In an air nailer, a cap closes the top of a pressurised housing. This part seals the joint, and also a small control-air passage that crosses it.

Datum: the cylinder's axis, x rearward, y sideways, in mm.
- Both faces share one outline: corners at (-44.5, ±40), (-41.5, ±47.5), (-31, ±52.5), (33, ±52.5) and (43.5, ±47.5), bowed to x = -53.5 in front and x = 59.5 behind.
- The wall's sealing face is at least 4 mm wide.
- M5 screws at (-32, ±44.5) and (34, ±44.5), in bosses joined to the wall. Their threads have a locking patch.
- Passage 3.5 mm wide at (48.7, 0), in a rib about 9 mm wide that joins the rear wall.
- The closed joint is 0.85 mm high. No metal stop sets this height.
- 8.3 bar inside. The passage swings between 0 and 8.3 bar and must not leak to the housing.
- Oil mist in the air.
- 30,000 a year.

One flat piece can seal both the outer joint and the passage, so nobody has to place a separate small ring. I cut it from nitrile rubber sheet of about 70 Shore A, which stands oil, with a steel-rule die.

The sheet is 1 mm thick, and the 0.85 mm joint squeezes it by 15%. In rubber that takes roughly 4 MPa on 2,000 mm², or 8 kN, which is 2 kN a screw. Fibre sheet would need some 35 MPa, or 70 kN, far more than four M5 screws give. The screws' full torque would crush the rubber, so they are tightened only until the joint is 0.85 mm high, at roughly 2 N·m plus the drag of the locking patch, which then keeps them from working loose. A band 4.5 mm wide follows the outline. Round each screw it widens to a 6 mm radius about a 5.5 mm hole, which leaves a web of 3.25 mm.

At the rear an 11 mm wide tongue with a round end reaches in from the band. Its 4 mm hole lies over the 3.5 mm passage, so the edge cannot cover the bore if the sheet shifts slightly. Of the 3.5 mm of sheet round the hole, the 9 mm rib clamps about 2.5 mm on either side, which is enough to keep reservoir air out of the control passage. No web is under 3 mm, so the sheet can be handled without tearing.

CAD program (CadQuery, mm):

```python
"""Gasket."""

import cadquery as cq

CLEAR = {4: 4.3, 5: 5.5, 6: 6.6}
HULL = (-53.5, (-44.5, 40), (-41.5, 47.5), (-31, 33, 52.5), (43.5, 47.5), 59.5)
CAP_SCREWS = [(x, y) for x in (-32, 34) for y in (-44.5, 44.5)]
PILOT_X = 48.7
GASKET_T = 1


def bowed(front, half, rear, inset=0):
    """A plan with a bowed front and rear between two faceted sides."""
    other = [(x, -y) for x, y in half]
    sketch = (
        cq.Workplane("XY")
        .moveTo(*half[0])
        .polyline(half[1:], includeCurrent=True)
        .threePointArc((rear, 0), other[-1])
        .polyline(other[-2::-1], includeCurrent=True)
        .threePointArc((front, 0), half[0])
        .close()
    )
    if inset:
        sketch = sketch.offset2D(-inset, "intersection")
    return sketch


def plan(row, inset=0):
    front, crease, corner, (x0, x1, y), rear_corner, rear = row
    return bowed(front, [crease, corner, (x0, y), (x1, y), rear_corner], rear, inset)


screw_pads = cq.Workplane("XY").pushPoints(CAP_SCREWS).circle(6).extrude(GASKET_T)
pilot_pad = cq.Workplane("XY").center(PILOT_X + 5, 0).slot2D(21, 11).extrude(GASKET_T)
opening = plan(HULL, 4.5).extrude(GASKET_T).cut(screw_pads).cut(pilot_pad)

screw_holes = cq.Workplane("XY").pushPoints(CAP_SCREWS).circle(CLEAR[5] / 2).extrude(GASKET_T)
pilot_hole = cq.Workplane("XY").center(PILOT_X, 0).circle(2).extrude(GASKET_T)

gasket = plan(HULL).extrude(GASKET_T).cut(opening).cut(screw_holes).cut(pilot_hole)

result = gasket
```
